At the foot of a robot's balancing cylinder, a sealed roller bearing sits deep in an 80 mm bore. A loose sleeve of the same diameter stands on its outer ring and ends flush with the foot's machined face, which is round on that side and about 146 mm across. Close this bore: keep sleeve and bearing in place, keep splashes out, and let a fitter fill the space in front of the bearing's seal with grease, against water, through an M8 x 1.25 nipple. The cylinder's pull doesn't pass through this part, only light side forces do. One for each robot makes 300 a year.

Because only light forces reach it, a flat disc can do all three jobs. It bears on the sleeve, the sleeve bears on the bearing's outer ring, and the space behind the disc holds the grease.

With the nipple alone, that space would have no way out for air or surplus grease, and a grease gun could push the bearing's seal in. So the disc has a vent: a second hole, tapped M6, 28 mm from the centre and so inside the sleeve's 72 mm bore. It is fitted uppermost, and closed by an M6 x 10 screw that the fitter takes out while he greases.

The nipple's thread is in the middle. It is the coarse one, which the commoner M8 x 1 nipple doesn't fit. This thread sets the thickness: 6 mm gives M8 nearly five turns, which a thinner sheet would not.

Four M6 screws on a 120 mm circle lie well outside the 80 mm bore, in full metal of the foot. The disc measures 142 mm, so it covers the face almost to its edge and leaves 7.7 mm of steel outside the screw holes.

It is laser-cut from mild steel with its four screw holes. The only other work is to drill and tap the centre and the vent, and then it is painted black.

The model, in build123d:

```python
"""Foot cap."""

import math
from typing import NamedTuple
from build123d import *

PITCH = {3: 0.5, 4: 0.7, 5: 0.8, 6: 1, 8: 1.25, 10: 1.5, 12: 1.75, 16: 2, 20: 2.5, 24: 3}  # ISO 261
FINE_PITCH = {10: 1, 12: 1.5, 16: 1.5, 20: 1.5, 24: 1.5}  # of plugs, oil fittings and cable glands
CLEARANCE = {3: 3.4, 4: 4.5, 5: 5.5, 6: 6.6, 8: 9, 10: 11, 12: 13.5, 16: 17.5, 20: 22, 24: 25}  # ISO 273
CAP_HEAD = {3: (5.5, 2.5), 4: (7, 3), 5: (8.5, 4), 6: (10, 5), 8: (13, 6), 10: (16, 8), 12: (18, 10), 16: (24, 14), 20: (30, 17)}  # ISO 4762: head, key
WASHERS = {8: (15, 1.6), 12: (20, 2), 16: (28, 2.5)}  # ISO 7092, 300 HV, under heads that bear on aluminium or on a slot
STOCK = 3
LEAD = 1
EDGE = 0.5
CORNER = 10
AXES = {"+X": ((1, 0, 0), (0, 1, 0)), "-X": ((-1, 0, 0), (0, 1, 0)), "+Y": ((0, 1, 0), (1, 0, 0)),
        "-Y": ((0, -1, 0), (1, 0, 0)), "+Z": ((0, 0, 1), (1, 0, 0)), "-Z": ((0, 0, -1), (1, 0, 0))}


def facing(way, x=0, y=0, z=0, turn=0):
    """The plane through x, y, z that looks that way, turned about its normal."""
    normal, across = AXES[way]
    return Plane(Plane((x, y, z), across, normal).location * Rot(0, 0, turn))


def beside(plane, u, v, turn=0):
    return Plane(plane.location * Pos(u, v) * Rot(0, 0, turn))


def polar(r, angle):
    return r * math.cos(math.radians(angle)), r * math.sin(math.radians(angle))


def circle_of(count, d, start=0):
    return [polar(d / 2, start + 360 * k / count) for k in range(count)]


def oblong(x0, x1, y0, y1, r=0):
    return [(x0, y0, r), (x1, y0, r), (x1, y1, r), (x0, y1, r)]


class Holes(NamedTuple):
    """Holes that go down from a plane. kind: drill, tap, ream, sink (a counterbore), or bore (the last cut of a seat). relief: how far the drill goes past the reamer."""
    plane: Plane
    points: list
    d: float
    depth: float
    kind: str = "drill"
    countersink: float = 0
    relief: float = 0
    fine: bool = False

    @property
    def pitch(self):
        return (FINE_PITCH if self.fine else PITCH)[self.d]

    @property
    def drilled(self):
        """The drill's diameter, and the depth of its full diameter."""
        if self.kind == "tap":
            return self.d - self.pitch, self.depth + 2 * self.pitch
        return self.d - (0 if self.kind != "ream" else 0.25 if self.d > 13 else 0.15), self.depth + self.relief

    @property
    def places(self):
        return [self.plane.location * Pos(*p) for p in self.points]


class Seat(NamedTuple):
    """A round face, recess or bore, machined from height down to its floor, between inner and d. mouth: where its lead-in lies."""
    floor: Plane
    d: float
    height: float = STOCK
    inner: float = 0
    mouth: float = 0


class Undercut(NamedTuple):
    """A groove or back face, cut by a disc cutter that goes in through a bore."""
    floor: Plane
    d: float
    height: float
    bore: float


class Pad(NamedTuple):
    """An oblong face or pocket, machined from height down to its floor."""
    floor: Plane
    w: float
    h: float
    height: float = STOCK


class Bolts(NamedTuple):
    """A pattern of screws: their heads bear on seat, and their thread begins grip below it."""
    seat: Plane
    points: list
    d: float
    length: float
    grip: float
    head: str = "Screw"
    washers: bool = False

    def at(self, place):
        return self._replace(seat=Plane(place * self.seat.location))

    def clear(self, sink=0):
        across, under = WASHERS[self.d] if self.washers else (CAP_HEAD[self.d][0] + 1, 0)
        sinks = [Holes(self.seat.offset(sink), self.points, across + 1, sink + under, "sink")] if sink else []
        return sinks + [Holes(self.seat.offset(-under), self.points, CLEARANCE[self.d], self.grip - under + 1)]

    def tapped(self, through=0):
        return [Holes(self.seat.offset(-self.grip), self.points, self.d, (through or self.length - self.grip) + 2 * PITCH[self.d], "tap")]

    @property
    def places(self):
        return [self.seat.location * Pos(*p) for p in self.points]


class Sheet(NamedTuple):
    """A piece of sheet, in the flat. holes: x, y, d. bends: two points and an angle; what lies left of the line folds."""
    t: float
    outline: list
    holes: list = ()
    bends: list = ()
    windows: list = ()
    place: Plane = Plane.XY


BEND_R, BEND_K = 1.5, 0.43  # inner radius in thicknesses, and the neutral fibre


def allowance(t, angle):
    return math.radians(abs(angle)) * (BEND_R + BEND_K) * t


MIDDLE = [(0, 0)]
FOOT_CAP_BOLTS = Bolts(facing("+Z", z=6), circle_of(4, 120, 45), 6, 16, 6, "Button screw")
FOOT_CAP = Sheet(6, 142, [(*p, CLEARANCE[6]) for p in FOOT_CAP_BOLTS.points])
NIPPLE = Holes(FOOT_CAP_BOLTS.seat, MIDDLE, 8, 9, "tap")
VENT = Holes(FOOT_CAP_BOLTS.seat, [(0, 28)], 6, 9, "tap")  # fitted uppermost; its screw is out while grease goes in


def outline(plane, corners):
    """A closed sketch through corners (u, v) or (u, v, radius); a number gives a circle of that diameter."""
    if not isinstance(corners, list):
        return Face(Wire.make_circle(corners / 2, plane))
    if sum(a[0] * b[1] - a[1] * b[0] for a, b in zip(corners, corners[1:] + corners[:1])) < 0:
        corners = corners[::-1]
    points, bends = [Vector(c[0], c[1]) for c in corners], []
    for k, (p, corner) in enumerate(zip(points, corners)):
        r = corner[2] if len(corner) > 2 else 0
        a, b = (points[k - 1] - p).normalized(), (points[(k + 1) % len(points)] - p).normalized()
        half = math.acos(max(-1, a.dot(b))) / 2
        bends.append([p + a * (r / math.tan(half)), p + (a + b).normalized() * (r / math.sin(half) - r), p + b * (r / math.tan(half))] if r else [p])
    edges = []
    for bend, following in zip(bends, bends[1:] + bends[:1]):
        if len(bend) > 1:
            edges.append(Edge.make_three_point_arc(*bend))
        if (following[0] - bend[-1]).length > 1e-6:
            edges.append(Edge.make_line(bend[-1], following[0]))
    return Face(Wire(edges)).transform_shape(plane.reverse_transform)


def profile(plane, corners):
    """The half section (radius, height above the plane) of a round body, and its axis."""
    return outline(Plane(plane.origin, plane.x_dir, -plane.y_dir), corners), Axis(plane.origin, plane.z_dir)


def cuts(*features):
    """What the tools take away for these Holes, Seats, Undercuts and Pads."""
    solids = []
    for f in features:
        if isinstance(f, Pad):
            solids.append(Solid.extrude(outline(f.floor, oblong(-f.w / 2, f.w / 2, -f.h / 2, f.h / 2, CORNER)), f.floor.z_dir * f.height))
            continue
        if isinstance(f, Undercut):
            half, planes = oblong(0, f.d / 2, 0, f.height), [f.floor]
        elif isinstance(f, Seat):
            r, top = f.d / 2, max(f.height, f.mouth + EDGE)
            wall = [(r, f.mouth - LEAD), (r + LEAD, f.mouth), (r + LEAD, top)] if f.mouth else [(r, top)]
            half, planes = [(f.inner / 2, 0), (r, 0), *wall, (f.inner / 2, top)], [f.floor]
        else:
            core, deep = f.drilled
            point = 0 if f.kind in ("sink", "bore") else core / 2 / math.tan(math.radians(59))
            mouth = [(f.countersink / 2, 0), (f.d / 2, (f.d - f.countersink) / 2)] if f.countersink else [(f.d / 2, 0)]
            below = [(core / 2, -f.depth), (core / 2, -deep)] if deep > f.depth else []
            half, planes = [(0, 0), *mouth, (f.d / 2, -f.depth), *below, (0, -deep - point)], [Plane(p) for p in f.places]
        solids += [Solid.revolve(face, 360, axis) for face, axis in (profile(plane, half) for plane in planes)]
    return solids


def flat_of(sheet):
    with BuildSketch() as flat:
        add(outline(Plane.XY, sheet.outline))
        for opening in [outline(beside(Plane.XY, x, y), d) for x, y, d in sheet.holes] + [outline(Plane.XY, w) for w in sheet.windows]:
            add(opening, mode=Mode.SUBTRACT)
    return flat.sketch.face()


def folded(sheet):
    """The flat, folded bend by bend from its far ends toward the face that stays flat."""
    with BuildPart() as piece:
        extrude(flat_of(sheet), sheet.t)
        for a, b, angle in sheet.bends:
            along, width = (Vector(b) - Vector(a)).normalized(), allowance(sheet.t, angle)
            left = Vector(0, 0, 1).cross(along)
            root = Plane(Vector(a) - left * (width / 2), along, left)
            hinge = Axis(root.origin + Vector(0, 0, sheet.t * (BEND_R + 1 if angle > 0 else -BEND_R)), along * math.copysign(1, angle))
            tab = split(bisect_by=root, mode=Mode.PRIVATE).solids().sort_by_distance((Vector(a) + Vector(b)) / 2)[0]
            add(tab, mode=Mode.SUBTRACT)
            revolve(tab.faces().sort_by(Axis(root.origin, left))[0], hinge, abs(angle))
            add(tab.split(root.offset(width)).translate(-left * width).rotate(hinge, abs(angle)))
    with BuildPart() as placed:
        add(piece.part.transform_shape(sheet.place.reverse_transform))
    return placed.part


def across(x, half, angle):
    return (x, half), (x, -half), angle


blank = folded(FOOT_CAP)
work = {"holes": [NIPPLE, VENT]}

with BuildPart() as piece:
    add(blank)
    for features in work.values():
        add(cuts(*features), mode=Mode.SUBTRACT)

result = piece.part
```
